Two round contacts meet face to face in the vacuum interrupter of a 12 kV breaker. This is the moving one.

- Carry 630 A, and 20 kA for 4 s; break 20 kA; last 10,000 operations.
- The contacts touch with 1,250 N and are held shut with 2,000 N. They part by 9 mm.
- Until the current passes zero, an arc burns between the faces. It must be kept running round the rim, so that it doesn't melt one spot.
- The contact opposite is a mirror image, so any pattern cut in the faces lies over its counterpart.
- Behind: a copper stem with a 30 mm head and a central spigot, 12 mm across and 2.8 mm long.
- Around: a metal shield, 66 mm inside.
- The finished interrupter is joined in a vacuum furnace.
- Yearly need: 4,500.

The arc has to drive itself. Four slots, 3 mm wide, run tangentially 15.5 mm from the axis and out through the rim, leaving four petals. Current to an arc on a petal must flow along it, and the magnetic force of that bent path pushes the arc on round the rim. The petals' pointed tips are cut off square.

A dish 18 mm across and 1 mm deep, its edge rounded by 0.5 mm, keeps the middles apart, so the contacts touch, and the arc starts, at least 9.5 mm from the axis.

Copper carries the current, and chromium resists welding and wear. The two hardly dissolve in each other, so the disc is pressed from powder and sintered. The die forms the slots too, and the mirrored contact needs only its own punches: pressed the other way up, it has the same outline.

At 50 mm across, the disc stays 8 mm from the shield. Its rim is rounded by 2.5 mm in front and 2 mm behind, to leave no sharp edge there in the field. That alone would leave sharp edges along the slots, at the petals' cut tips and round the dish, and these stand in the field too, so they are rounded by 0.5 mm. The corner between a petal's tip and its slot is rounded by 1 mm, so that the smaller rounding can run on round it. The disc is 8 mm thick. The socket is 3 mm deep, 0.2 mm more than the spigot, so the stem's head seats flat.

The model, in FreeCAD:

```python
"""Contact. Its face is z = 0, with a dish in the middle."""

import FreeCAD as App
import Part
from FreeCAD import Vector

CONTACT_D = 50
CONTACT_T = 8
CONTACT_DISH = (18, 1)
SLOTS, SLOT_R, SLOT_W, SLOT_END = 4, 15.5, 3, -1.5
SPIGOT_D = 12
SPIGOT_L = 3
EDGE_R, TIP_R = 0.5, 1  # the petal's corner is the larger, so that the rounding of the edges runs on round it


def contact_disc(disc):
    """Tangential slots drive the arc round the rim."""
    inner, outer = SLOT_R - SLOT_W / 2, SLOT_R + SLOT_W / 2
    far = SLOT_R + CONTACT_T
    z = -CONTACT_T
    bite = TIP_R * (1 - 0.5 ** 0.5)
    side = Part.makeLine(Vector(outer, SLOT_END, z), Vector(outer, SLOT_R - TIP_R, z))
    tip = Part.Arc(
        Vector(outer, SLOT_R - TIP_R, z),
        Vector(outer + bite, SLOT_R - bite, z),
        Vector(outer + TIP_R, SLOT_R, z),
    ).toShape()
    sides = Part.makePolygon([
        Vector(outer + TIP_R, SLOT_R, z),
        Vector(far, SLOT_R, z),  # blunts the petal
        Vector(far, far, z),
        Vector(inner, far, z),
        Vector(inner, SLOT_END, z),
    ])
    end = Part.Arc(
        Vector(inner, SLOT_END, z),
        Vector(SLOT_R, SLOT_END - SLOT_W / 2, z),
        Vector(outer, SLOT_END, z),
    ).toShape()
    slot = Part.Face(Part.Wire([side, tip] + sides.Edges + [end])).extrude(Vector(0, 0, 3 * CONTACT_T))
    for k in range(SLOTS):
        disc = disc.cut(slot.rotated(Vector(0, 0, 0), Vector(0, 0, 1), k * 360 / SLOTS))
    return disc


r, socket, floor = CONTACT_D / 2, SPIGOT_D / 2, CONTACT_T - SPIGOT_L

body = Part.makeCylinder(r, CONTACT_T)
body = body.makeFillet(2.5, [e for e in body.Edges if e.CenterOfMass.z < 0.01])
body = body.makeFillet(2, [e for e in body.Edges if e.CenterOfMass.z > CONTACT_T - 0.01])
# The rim's seam goes where a slot removes it
body = body.rotated(Vector(0, 0, 0), Vector(0, 0, 1), 45)

body = body.cut(Part.makeCylinder(CONTACT_DISH[0] / 2, CONTACT_DISH[1]))
# The dish has the shorter of the two edges in the face
body = body.makeFillet(EDGE_R, [e for e in body.Edges if e.CenterOfMass.z < 0.01 and e.Length < 4 * CONTACT_DISH[0]])
body = body.cut(Part.makeCylinder(socket, SPIGOT_L, Vector(0, 0, floor)))

result = contact_disc(body)
# Each slot's edge is one smooth loop, so the rounding runs on from its straight parts in the face, over the rim and along the back
result = result.makeFillet(EDGE_R, [e for e in result.Edges if e.CenterOfMass.z < 0.01 and isinstance(e.Curve, Part.Line)])
Part.show(result)
```
